An ultrasonic sensor has to be held against a 40 mm wide, 3 mm thick upright bar on a robot, with both its eyes free to look out. Taking the bar's front face and the centre of its 14 mm lead hole as datum, the sensor's body is 45 mm wide, 20 high and 6.9 deep, its two 16 mm eyes stand 26 mm apart across the bar and reach 15 mm forward, and the bar has M3 fixings 16 mm above and below. The sensor weighs 8 g and works indoors; 300 housings are needed a year.

The sensor has no fixing of its own here, so the housing is a shallow box that traps it against the bar. The pocket is 45.6 × 20.6 mm and 7 mm deep. That gives 0.3 mm of play round the body and 0.1 mm in depth, so the sensor neither rattles much nor keeps the box off the bar.

The front is 2 mm thick, with two 16.6 mm holes. The eyes stand 6 mm proud of it, so its edge doesn't shade them. Side walls are 2.2 mm, and about 1 mm at the rounded corners.

The fixings lie above and below the body. One 9 mm wide ear on each side carries them, at the box's full 9 mm depth, so the screws clamp solid plastic.

At 300 a year it is printed in PETG, face down. The visible side comes out smooth and the pocket needs no support.

The model, in FreeCAD:

```python
"""Ranger housing."""

import FreeCAD as App
import Part
from FreeCAD import Vector

SCREW_HOLE = 3.5
SLOT_OUTER = 16
RANGER_PITCH = 26
RANGER_EYE = 16
RANGER_DEEP = 9

body = Part.makeBox(50, 25, RANGER_DEEP, Vector(-25, -12.5, 0))
corners = [e for e in body.Edges if abs(e.BoundBox.ZLength - RANGER_DEEP) < 0.001]
body = body.makeFillet(5, corners)

r = 9 / 2
slot = Part.Wire([
    Part.LineSegment(Vector(r, -SLOT_OUTER, 0), Vector(r, SLOT_OUTER, 0)).toShape(),
    Part.Arc(Vector(r, SLOT_OUTER, 0), Vector(0, SLOT_OUTER + r, 0), Vector(-r, SLOT_OUTER, 0)).toShape(),
    Part.LineSegment(Vector(-r, SLOT_OUTER, 0), Vector(-r, -SLOT_OUTER, 0)).toShape(),
    Part.Arc(Vector(-r, -SLOT_OUTER, 0), Vector(0, -SLOT_OUTER - r, 0), Vector(r, -SLOT_OUTER, 0)).toShape(),
])
ears = Part.Face(slot).extrude(Vector(0, 0, RANGER_DEEP))
part = body.fuse(ears).removeSplitter()

part = part.cut(Part.makeBox(45.6, 20.6, RANGER_DEEP - 2, Vector(-22.8, -10.3, 0)))
for side in (-1, 1):
    eye = Part.makeCylinder(RANGER_EYE / 2 + 0.3, RANGER_DEEP + 2, Vector(side * RANGER_PITCH / 2, 0, -1))
    screw = Part.makeCylinder(SCREW_HOLE / 2, RANGER_DEEP + 2, Vector(0, side * SLOT_OUTER, -1))
    part = part.cut(eye).cut(screw)

result = part
Part.show(result)
```
